- Three inductive sensors ride under a robot track's carriage and read three steel flags on the bed. This part holds them.
- Datum: carriage underside (down) and the flags' face (x, away from the flags).
- Sensors: M12 x 1, 50 mm long, with 18 mm nuts. Faces 2 mm from the flags; centres 106, 131 and 156 mm down.
- Carriage: two M6 threads at x = 54, 36 mm apart along the travel.
- Below 165 mm, stay within x = 38: a chain guide runs there.
- The switching point must adjust by 3 mm either way along the travel.
- Loads: sensors of 30 g each, crash stops of about 2 g, knocks from tools.
- 60 a year.

One folded angle reaches from the carriage down to all three sensors. Knocks matter more than the sensors' weight, so it is 6 mm S235, laser cut and folded, 80 mm wide.

The leg stands at x = 22 to 28. That keeps it clear of the chain guide and lets a 50 mm sensor pass through with a nut on each side; the nuts set the 2 mm gap. The leg is 170 mm long, 14 mm past the lowest sensor's centre. The holes are 12.5 mm.

The 46 mm foot points away from the flags, where a key can reach its screws. Its slots are 6.6 mm wide and allow 6 mm of movement along the travel, which gives the 3 mm either way.

The model, in CadQuery:

```python
"""Sensor holder.

The part's z runs down from the carriage's underside. Its x = 0 is the leg's face toward the flags, 22 mm from the flags' face, and its y = 0 lies midway between the two M6 threads.
holder_x, holder_screws, sensor_y, sensor_z and car_z are places on the whole track, with z up from the floor.
"""

import cadquery as cq


def about(origin, points):
    return [(x - origin[0], y - origin[1]) for x, y in points]


def grid(xs, ys):
    return [(x, y) for x in xs for y in ys]


def pair(half, middle=0):
    return (middle - half, middle + half)


beam_h = 220
beam_z = 60
beam_top = beam_z + beam_h
block_h = 70
seat_t = 20
seat_z = beam_top + seat_t
block_z, block_sink = seat_z + block_h, 4
car_z = block_z - block_sink
sensor_y = 3505
sensor_z = (210, 235, 260)
holder_x, holder_foot, holder_h, holder_w, holder_t = -178, 46, 170, 80, 6
holder_screws = grid((holder_x + 32,), pair(18, sensor_y))


def folded_angle(foot, height, t, y0, y1):
    """A folded angle along y: its foot lies on z = 0 toward +x, its leg stands at x = 0; inner radius 1.5 t."""
    y = (y0 + y1) / 2
    return (
        cq.Workplane("XZ", origin=(0, y1, 0))
        .polyline([(0, 0), (foot, 0), (foot, t), (t, t), (t, height), (0, height)])
        .close()
        .extrude(y1 - y0)
        .edges(cq.selectors.NearestToPointSelector((t, y, t)))
        .fillet(1.5 * t)
        .edges(cq.selectors.NearestToPointSelector((0, y, 0)))
        .fillet(2.5 * t)
    )


slots = (
    cq.Workplane("XY")
    .pushPoints(about((holder_x, sensor_y), holder_screws))
    .slot2D(6 + 6.6, 6.6, 90)
    .extrude(holder_t)
)
sensor_holes = (
    cq.Workplane("YZ")
    .pushPoints([(0, car_z - z) for z in sensor_z])
    .circle(12.5 / 2)
    .extrude(holder_t)
)
holder = (
    folded_angle(holder_foot, holder_h, holder_t, *pair(holder_w / 2))
    .cut(slots)
    .cut(sensor_holes)
)

result = holder
```
